Needed: the lower end of a double-acting air cylinder, standing on a valve's lid. The lid's top is the datum. From it rises a 69.97 mm collar, 6 mm high, that sets the axis. Eight M8 x 45 socket screws on 186 mm hold this part down and must reach 30 mm below the datum. The cylinder, 160 mm bore, stands at 24 mm on a 220 mm foot with eight M8 bolts on 198 mm, turned 22.5° from the screws; it pulls up with 12.9 kN. A 30 mm stem slides through. The piston stops at 39 mm, with a 37 mm washer 3 mm below it. Air at 4 to 6.4 bar enters from the side by a G1/4 fitting and must reach the piston without leaking. 120 a year, up to 80 °C at work and 100 °C when the valve is baked.

Air, seals and two bolt circles meet in one turned piece of 6061, 222 mm across.

A 70 mm recess, 6.2 mm deep, centres on the collar and lets the base sit on the lid. The socket screws sit in 9 mm counterbores, so their 8 mm heads stay under the foot and the screws reach 30 mm below the datum. The foot's bolts have threads through the full 24 mm.

A 159.9 mm spigot, 11 mm high, enters the cylinder. Its groove leaves 2.5 mm for a 3.1 mm cord, a 19% squeeze. The stem's groove leaves 2.9 mm for a 3.5 mm cord, or 17%.

The G1/4 port lies between a socket screw and a foot bolt. A 6 mm drilling leads inwards to a riser 65 mm from the axis, which opens under the piston. A 42 mm well, 3 mm deep, keeps the washer 4 mm clear.

The model, in build123d:

```python
"""Cylinder base."""

from build123d import *

EDGE = 0.5
SPIGOT_PLAY = 0.1
PORT_AT = 124
COLLAR_D = 70
COLLAR_SINK = 6.2
BASE_D, BASE_T = 222, 24
BASE_SPIGOT_H, ROD_HOLE_D, BASE_WELL_D, BASE_WELL = 11, 30.4, 42, 3  # the well clears the piston's washer
BASE_SCREWS, BASE_PCD = 8, 186  # under the cylinder's foot, down through the base into the valve's lid
SCREW_SINK_D, SCREW_SINK = 15, 9
AIR_D, AIR_RISER_R, AIR_SPOT_D, AIR_SPOT = 6, 65, 20, 1
G_D = 13.16
G_CORE = 11.8
G_TAP = 10
G_DRILL = 14
CYL_BORE = 160
FOOT_BOLTS, FOOT_PCD, FOOT_START = 8, 198, 22.5
ROD_GROOVE_D = 35.8
ROD_GROOVE_W = 4.3
ROD_GROOVE_Z = 17
BASE_SEAL = 155
BASE_GROOVE_W = 4.1
BASE_GROOVE_Z = 28
M8 = 8
M8_CLEAR = 9
M8_CORE = 6.8
BASE_H = BASE_T + BASE_SPIGOT_H
CUT = Mode.SUBTRACT


def turned(section, mode=Mode.ADD):
    """Revolves a half section of (diameter, z) about the Z axis."""
    with BuildSketch(Plane.XZ) as half:
        Polygon(*[(d / 2, z) for d, z in section], align=None)
    revolve(half.sketch, Axis.Z, mode=mode)


def ring(outside, bore, z, height, mode=Mode.ADD):
    """A ring, or with no bore a disc, from z upward."""
    turned([(bore, z), (outside, z), (outside, z + height), (bore, z + height)], mode)


def rims(piece, *places):
    """The circular edges at the given (diameter, z)."""
    return [edge for edge in piece.edges().filter_by(GeomType.CIRCLE) for d, z in places
            if abs(edge.radius - d / 2) < 0.01 and (edge.arc_center - Vector(0, 0, z)).length < 0.01]


def radial(radius, z, bearing):
    """A place on a round wall, its Z axis pointing outward."""
    return Rot(0, 0, bearing) * Pos(radius, 0, z) * Rot(0, 90, 0)


BASE_PORT = radial(BASE_D / 2 - AIR_SPOT, BASE_T / 2, PORT_AT)
AIR_WAY_L = BASE_D / 2 - AIR_SPOT - AIR_RISER_R + AIR_D

spigot = CYL_BORE - SPIGOT_PLAY
with BuildPart() as base:
    ring(BASE_D, ROD_HOLE_D, 0, BASE_T)
    ring(spigot, ROD_HOLE_D, BASE_T, BASE_SPIGOT_H)
    ring(COLLAR_D, 0, 0, COLLAR_SINK, CUT)
    ring(BASE_WELL_D, 0, BASE_H - BASE_WELL, BASE_WELL, CUT)
    ring(ROD_GROOVE_D, 0, ROD_GROOVE_Z, ROD_GROOVE_W, CUT)
    ring(CYL_BORE, BASE_SEAL, BASE_GROOVE_Z, BASE_GROOVE_W, CUT)
    chamfer(rims(base, (BASE_D, 0), (BASE_D, BASE_T), (spigot, BASE_H), (COLLAR_D, 0)), EDGE)
    with PolarLocations(FOOT_PCD / 2, FOOT_BOLTS, FOOT_START):
        Hole(M8 / 2)
    with Locations((0, 0, BASE_T)), PolarLocations(BASE_PCD / 2, BASE_SCREWS):
        CounterBoreHole(M8_CLEAR / 2, SCREW_SINK_D / 2, SCREW_SINK)
    with BuildSketch(Plane(BASE_PORT)):  # the port that opens the valve
        Circle(AIR_SPOT_D / 2)
    extrude(amount=2 * AIR_SPOT, mode=CUT)
    with Locations(BASE_PORT):
        Hole(G_D / 2, G_TAP)
        Hole(G_CORE / 2, G_DRILL)
        Hole(AIR_D / 2, AIR_WAY_L)
    with Locations((0, 0, BASE_H)), PolarLocations(AIR_RISER_R, 1, PORT_AT):
        Hole(M8_CORE / 2, BASE_H - BASE_T / 2)

result = base.part
```
